Here is the shaft of a 1 kW servo motor, 30,000 a year. Depths are in mm from the motor's mounting face, positive rearward.

- −55 to −5: the customer's clamping hub, 22 h6, which seats on a shoulder at −5.
- −4 to 3: lip seal for a 24 shaft.
- 5 to 20: ball bearing 25 × 52 × 15. It locates the shaft both ways, with a 25 × 1.2 circlip to DIN 471 at its front.
- 23 to 67: rotor core between two plates, pressed on from behind, bore 27.92.
- 88 to 100: ball bearing 17 × 40 × 12.
- From 103: the encoder disc's hub, bore 8. It slides until its gap is set; then an M3 set screw at 112.5 locks it.

The hub brings 490 N radially at −30, 196 N axially either way, and 14.3 N m at peak. Both ends must run true, as the encoder has no bearings of its own.

The shaft is turned from C45 bar, knurled where the core sits, and ground between centres so that all its seats share one axis. Both ends keep their centre holes.

Diameters rise from each end to a 31 mm collar at depth 20 to 23. The front bearing goes on from the front, and the core from the rear, onto a 28 mm seat.

The 25.01 mm journal holds the bearing's inner ring. The circlip's groove is 23.9 mm across, and its loaded flank lies 16.23 mm before the collar: 15 for the ring, 1.2 for the clip and 0.03 of play. Bending there is 490 N × 35 mm, about 13 MPa before the notch's effect, which is low for C45.

Behind the core the shaft drops to 22 mm, then 17.01 at the rear bearing. The 7.98 mm stub lets the encoder's hub slide. A flat, 9 mm long, takes the set screw, so that its burr can't jam the hub.

The model, in build123d:

```python
"""Shaft."""

from math import radians, tan
from build123d import *

SEAL_BORE = 24
FRONT_BORE = 25
FRONT_W = 15
FRONT_Z = 5
REAR_BORE = 17
REAR_W = 12
REAR_Z = 88
KEEPER_Z = FRONT_Z + FRONT_W
CLIP_GROOVE_D, CLIP_GROOVE_W, CLIP_T, CLIP_PLAY = 23.9, 1.3, 1.2, 0.03  # DIN 471, 25 x 1.2
CLIP_GROOVE_Z = FRONT_Z - CLIP_T - CLIP_PLAY  # the loaded flank; the groove's spare width lies under the inner ring's corner
SHAFT_D, SHAFT_OUT, SHAFT_END_L = 22, 55, 50
CENTRE_D, CENTRE_CONE_D, CENTRE_DEPTH = 3.15, 4.5, 6
JOURNAL_Z, JOURNAL_TIGHT = 2, 0.01
COLLAR_D, ROTOR_SEAT_D, WAIST_D = 31, 28, 22
STUB_D, STUB_END_Z, STUB_CENTRE_D, STUB_FLAT_Y, STUB_FLAT_L = 8, 118, 3.2, 3.5, 9
SHEET = 0.5
LAYERS = 80
CORE_Z = 25
STACK = SHEET * LAYERS
PLATE_T = 2


def half_section(*points):
    """A profile of (radius, z) to revolve about Z."""
    with BuildSketch(Plane.XZ) as profile:
        Polygon(*points, align=None)
    return profile.sketch


PLATE_Z = CORE_Z - PLATE_T
SEAT_END_Z = CORE_Z + STACK + PLATE_T + 1.5
REAR_END_Z = REAR_Z + REAR_W + 0.5
SHAFT_FRONT = [(SHAFT_D, -SHAFT_OUT, SHAFT_END_L - SHAFT_OUT, 0.7), (SEAL_BORE, SHAFT_END_L - SHAFT_OUT, JOURNAL_Z, 0.5),
               (FRONT_BORE + JOURNAL_TIGHT, JOURNAL_Z, KEEPER_Z, 0.3), (COLLAR_D, KEEPER_Z, PLATE_Z, 0.3)]
SHAFT_REAR = [(STUB_D - 0.02, STUB_END_Z, REAR_END_Z, 0.5), (REAR_BORE + JOURNAL_TIGHT, REAR_END_Z, REAR_Z, 0.5),
              (WAIST_D, REAR_Z, SEAT_END_Z, 0.3), (ROTOR_SEAT_D, SEAT_END_Z, PLATE_Z, 1)]


def stepped(steps):
    """The outline of a stepped shaft from its end inward, as (radius, z)."""
    points = []
    for diameter, start, end, lead in steps:
        points += [(diameter / 2 - lead, start), (diameter / 2, start + (lead if end > start else -lead)), (diameter / 2, end)]
    return points


cone = (CENTRE_CONE_D - CENTRE_D) / 2 / tan(radians(30))
with BuildPart() as shaft:
    revolve(half_section(
        (0, CENTRE_DEPTH - SHAFT_OUT), (CENTRE_D / 2, CENTRE_DEPTH - SHAFT_OUT - 0.9), (CENTRE_D / 2, cone - SHAFT_OUT), (CENTRE_CONE_D / 2, -SHAFT_OUT),
        *stepped(SHAFT_FRONT), *stepped(SHAFT_REAR)[::-1], (STUB_CENTRE_D / 2, STUB_END_Z), (0, STUB_END_Z - STUB_CENTRE_D / 2 / tan(radians(30)))), Axis.Z)
    with BuildSketch(Plane.XY.offset(CLIP_GROOVE_Z)):
        Circle(COLLAR_D / 2)
        Circle(CLIP_GROOVE_D / 2, mode=Mode.SUBTRACT)
    extrude(amount=CLIP_GROOVE_W, mode=Mode.SUBTRACT)
    # Flat for the disc hub's set screw
    with Locations((0, STUB_FLAT_Y, STUB_END_Z)):
        Box(STUB_D, STUB_D, STUB_FLAT_L, align=(Align.CENTER, Align.MIN, Align.MAX), mode=Mode.SUBTRACT)

result = shaft.part
```
